- Holds the video antenna's socket at the tail of a quadcopter. Knocks on the antenna must not break the socket or the holder.
- Two round standoffs, 5.5 mm across and 33 mm high, stand 21 mm apart between deck and roof. The holder goes on from above before the roof closes, without screws.
- Datum: deck, midway between the standoffs. The roof's edge is 4.5 mm behind them.
- Socket: SMA bulkhead with 1/4-36 thread, an 8 mm hexagon below and a nut above. It must not turn when the antenna is screwed on.
- The antenna should lean back, away from the battery. Propeller discs pass 38 mm to each side of the centreline.
- Sun, dust, -10 to 40 °C.
- Yearly need: 12,000.

A part that has to survive knocks should bend, so I mould it in TPU. Two sleeves slide over the standoffs. Their bores narrow from 5.6 mm at the mouths to 5.3 mm at half height, so they start easily and then grip the 5.5 mm posts. The roof keeps them down.

Two thin wings run back from the sleeves and carry a sloping seat between them. It puts the socket 33 mm behind the standoffs and 33 mm up, leaning back 30 degrees. The seat lies sunk between the wings, which guard its sides.

The seat is 2.2 mm thick with a 3 mm boss, so the socket clamps 5.2 mm of material. Two ribs below, 8.25 mm apart, hold the 8 mm hexagon against turning.

The mould opens vertically, so the wings have 0.6 degrees of draft. The socket's hole is a rounded 6.5 mm square, which the two halves can form on the slope without a slide.

The part in FreeCAD (millimetres):

```python
"""Antenna holder. Two sleeves for the tail standoffs, two flaring wings, and the socket's seat between them."""

import math
import FreeCAD as App
import Part
from FreeCAD import Vector

DRAFT = 0.6
SHUT_OFF = 3
STANDOFF_L = 33
TAIL_POST = (10.5, -96)
SLEEVE_D, SLEEVE_MOUTH, SLEEVE_WAIST = 9.6, 5.6, 5.3  # the waist grips the standoff
WING_PLAN = [(6.4, -44, 0), (8.7, -44, 0), (8.7, -14, 24), (14.6, -2, 0), (12.5, -1, 0), (6.4, -13.5, 26)]
WING_CREST_Z = 37
WING_TOP = [(6, STANDOFF_L), (-12, STANDOFF_L), (-28, WING_CREST_Z), (-39.5, 26.5)]
WING_UNDER = [(-24, 12.5), (-6, 0), (6, 0)]
SMA_AT = (0, -33.3, 33)
SMA_TILT = 30
SMA_HOLE = 6.5
SMA_AF = 8
SMA_NUT_H = 2
SEAT_W, SEAT_T, SEAT_END_Y, SEAT_BOSS_D, SEAT_BOSS_H = 13.1, 2.2, -25.5, 10, 3  # the seat lies sunk between the wings
BOSS_FOOT, BOSS_FOOT_Y = (5.3, 6.3), -1  # half axes and centre: the boss spreads down the slope, for draft
HOLDER_PLAY, SEAT_RIB_T, SMA_HOLE_R = 0.25, 1.2, 1.8  # the hole is a rounded square, which the two mould halves can form
SMA_GRIP = SEAT_T + SEAT_BOSS_H


def outline(corners, z, inset=0):
    """A closed wire at height z through corners (x, y, radius), counterclockwise, drawn in by inset."""
    points = [Vector(x, y, z) for x, y, _ in corners]
    bends = []
    for i, (_, _, radius) in enumerate(corners):
        before = (points[i] - points[i - 1]).normalize()
        after = (points[(i + 1) % len(points)] - points[i]).normalize()
        turn = math.atan2(before.cross(after).z, before.dot(after))
        corner = points[i] + (after - before) * (inset / math.sin(turn))
        if radius:
            radius -= math.copysign(inset, turn)
            reach = radius * math.tan(abs(turn) / 2)
            middle = corner + (after - before).normalize() * (radius / math.cos(turn / 2) - radius)
            bends.append((corner - before * reach, middle, corner + after * reach))
        else:
            bends.append((corner,))
    edges = []
    for i, bend in enumerate(bends):
        edges.append(Part.LineSegment(bends[i - 1][-1], bend[0]).toShape())
        if len(bend) == 3:
            edges.append(Part.Arc(*bend).toShape())
    return Part.Wire(edges)


SEAT = App.Placement(Vector(*SMA_AT), App.Rotation(Vector(1, 0, 0), SMA_TILT)) * App.Placement(
    Vector(0, 0, -SEAT_BOSS_H), App.Rotation()
)
SLOPE = math.tan(math.radians(DRAFT))


def on_seat(shape):
    """Moves a shape from the origin onto the socket's seat."""
    return shape.transformed(SEAT.toMatrix())


def up_to_seat_end(shape):
    """The part of a shape on the socket's side of the seat's end."""
    return shape.common(Part.makeBox(100, 100, 100, Vector(-50, SEAT_END_Y - 100, -20)))


def side_profile(points, reach):
    """A prism across x through points (y, z)."""
    corners = [Vector(-reach, y, z) for y, z in points]
    return Part.Face(Part.makePolygon(corners + corners[:1])).extrude(Vector(2 * reach, 0, 0))


def seat_room():
    """What lies between the wings above the socket's seat."""
    sections = []
    for z in (0, SEAT_W):
        spread = z * math.tan(math.radians(SHUT_OFF))
        x, y = SEAT_W / 2 + spread, SEAT_W + spread
        sections.append(
            Part.makePolygon([Vector(-x, -y, z), Vector(x, -y, z), Vector(x, y, z), Vector(-x, y, z), Vector(-x, -y, z)])
        )
    return up_to_seat_end(on_seat(Part.makeLoft(sections, True, True)))


def socket_hole():
    hole = Part.makeBox(SMA_HOLE, SMA_HOLE, SMA_GRIP, Vector(-SMA_HOLE / 2, -SMA_HOLE / 2, -SEAT_T))
    upright = [e for e in hole.Edges if abs(e.Vertexes[0].Z - e.Vertexes[1].Z) > 1]
    return on_seat(hole.makeFillet(SMA_HOLE_R, upright))


def sleeve_bore():
    half = STANDOFF_L / 2
    lower = Part.makeCone(SLEEVE_MOUTH / 2, SLEEVE_WAIST / 2, half)
    upper = Part.makeCone(SLEEVE_WAIST / 2, SLEEVE_MOUTH / 2, half, Vector(0, 0, half))
    return lower.fuse(upper)


seat = Part.makeBox(SEAT_W + SEAT_T, 2 * SEAT_W, SEAT_T, Vector(-(SEAT_W + SEAT_T) / 2, -SEAT_W, -SEAT_T))
rib_x = (SMA_AF + HOLDER_PLAY + SEAT_RIB_T) / 2
ribs = [  # two ribs keep the socket from turning
    Part.makeBox(SEAT_RIB_T, 2 * SEAT_W, SMA_NUT_H, Vector(x - SEAT_RIB_T / 2, -SEAT_W, -SEAT_T - SMA_NUT_H))
    for x in (-rib_x, rib_x)
]
seat = up_to_seat_end(on_seat(seat.multiFuse(ribs).removeSplitter()))

wing = Part.makeLoft([outline(WING_PLAN, WING_CREST_Z), outline(WING_PLAN, 0, SLOPE * WING_CREST_Z)], True)
sleeve = Part.makeCone(
    SLEEVE_D / 2 - SLOPE * WING_CREST_Z, SLEEVE_D / 2, WING_CREST_Z, Vector(TAIL_POST[0], 0, 0)
)
side = wing.fuse(sleeve).cut(sleeve_bore().translated(Vector(TAIL_POST[0], 0, 0)))
holder = side.multiFuse([side.mirror(Vector(0, 0, 0), Vector(1, 0, 0)), seat]).removeSplitter()
holder = holder.common(side_profile(WING_TOP + WING_UNDER, 2 * TAIL_POST[0]))
holder = holder.cut(seat_room())

foot = Part.Ellipse(
    Vector(0, BOSS_FOOT_Y + BOSS_FOOT[1], 0), Vector(-BOSS_FOOT[0], BOSS_FOOT_Y, 0), Vector(0, BOSS_FOOT_Y, 0)
)
top = Part.Circle(Vector(0, 0, SEAT_BOSS_H), Vector(0, 0, 1), SEAT_BOSS_D / 2)
boss = Part.makeLoft([Part.Wire(foot.toShape()), Part.Wire(top.toShape())], True)
holder = holder.fuse(on_seat(boss)).removeSplitter()
holder = holder.cut(socket_hole())

result = holder.removeSplitter()
Part.show(result)
```
